- Job: the seat on which a robot arm stands inside a welded mobile base.
- Datum: centre of the seat, on its top face.
- Above: the arm's foot, 343 mm square, with four 18 mm holes for M16 at x, y = ±145.
- Below: four upright hollow posts, 80 × 80 × 5 mm, centred at x, y = ±170. Their lower ends are closed.
- Load: 2.8 kN of weight, a tilting moment of 2,300 N m in any direction, and 1,040 N m about the vertical.
- The arm needs a flat seat, although the frame under it distorts as it is built.
- Indoors, dusty. Only the seat itself may stay unpainted.
- 120 a year.

The seat has to be flat after welding, so the plate starts thicker than it ends. It is laser-cut from 25 mm S235, welded to the posts, and then faced to 22 mm over a strip 360 mm wide, which leaves 8.5 mm on each side of the foot.

At 440 mm square it overhangs the posts by 10 mm all round, for the weld. The M16 threads go right through and are cut after facing. Each lies just inside the corner of a post, so the bolt's pull runs almost straight into the post's walls. Tilting across the diagonal loads a bolt with 2,300 / 0.41 = 5.6 kN, and 22 mm of thread carries that easily.

The plate closes the posts, so each has a 6 mm vent for the air that welding heats. The vents are at x = ±196, outside the faced strip. A 190 mm hole is cut in the middle.

CAD program (build123d, mm):

```python
"""Arm plate. The origin is at the middle of its underside, so the finished seat lies at z = 22."""

from build123d import *

TOP = Plane.XY
CENTRE = [(0, 0)]


def grid(us, vs):
    return [(u, v) for u in us for v in vs]


def both(half, middle=0):
    return middle - half, middle + half


STOCK = 3
FOOT_HOLES = grid(both(145), both(145))
ARM_PLATE = 440
ARM_SEAT = 360
ARM_PLATE_THICK = 22
POST_VENTS = grid(both(196), both(170))
HOLE_TABLE = []  # every machined hole: kind, places, sizes


def on(plane, points, height=0):
    """Places on a face that looks along the plane's normal."""
    return [plane.location * Pos(u, v, height) for u, v in points]


def corners(profile):
    """The corners (radius, z) of a turned profile that is given as (diameter, z) or (diameter, z, chamfer)."""
    points, out = [Vector(p[0] / 2, p[1]) for p in profile], []
    for k, (given, point) in enumerate(zip(profile, points)):
        near = (points[k - 1], points[(k + 1) % len(points)])
        out += [point + (other - point).normalized() * given[2] for other in near] if len(given) > 2 else [point]
    return [(round(p.X, 4), round(p.Y, 4)) for p in out]


def shape(points, plane=TOP, radius=0):
    """A sketch through the points, its corners rounded."""
    with BuildSketch(plane) as sketch:
        area = sum(a[0] * b[1] - a[1] * b[0] for a, b in zip(points, [*points[1:], points[0]]))
        Polygon(*(points if area > 0 else points[::-1]), align=None)
        if radius:
            fillet(sketch.vertices(), radius)
    return sketch.sketch


def oblong(us, vs, plane=TOP, radius=0):
    return shape([(us[0], vs[0]), (us[1], vs[0]), (us[1], vs[1]), (us[0], vs[1])], plane, radius)


def discs(points, diameter, plane=TOP):
    with BuildSketch(plane) as sketch:
        with Locations(*points):
            Circle(diameter / 2)
    return sketch.sketch


def half_section(profile, radius=0):
    """The sketch that a turned profile is revolved from; radius rounds the corners that lie off the axis."""
    with BuildSketch(Plane.XZ) as sketch:
        add(shape(corners(profile)))
        if radius:
            fillet([v for v in sketch.vertices() if v.X > 0], radius)
    return sketch.sketch


def sink(kind, places, profile, **sizes):
    """Cuts a round profile into the piece at each place."""
    HOLE_TABLE.append(dict(kind=kind, places=places, **sizes))
    tool = Solid.revolve(half_section(profile).face(), 360, Axis.Z)
    with Locations(*places):
        add(tool, mode=Mode.SUBTRACT)


def drilled(places, d, depth, kind="drill"):
    """Through holes; kind "tap" stands for a thread, which is drawn at its outside diameter."""
    sink(kind, places, [(0, 0), (d, 0), (d, -depth), (0, -depth)], d=d, depth=depth, through=True)


def faced(sketch, stock=12):
    """Mills away what stands over the sketch."""
    extrude(sketch, amount=stock, mode=Mode.SUBTRACT)


def arm_plate_outline():
    return oblong(both(ARM_PLATE / 2), both(ARM_PLATE / 2), radius=12) - discs(CENTRE, 190)


def arm_seat():
    return oblong(both(ARM_SEAT / 2), both(ARM_PLATE), TOP.offset(ARM_PLATE_THICK))


with BuildPart() as plate:
    extrude(arm_plate_outline(), amount=ARM_PLATE_THICK + STOCK)
    drilled(on(TOP, POST_VENTS, ARM_PLATE_THICK + STOCK), 6, ARM_PLATE_THICK + STOCK)
    faced(arm_seat())
    drilled(on(TOP, FOOT_HOLES, ARM_PLATE_THICK), 16, ARM_PLATE_THICK, "tap")

result = plate.part
```
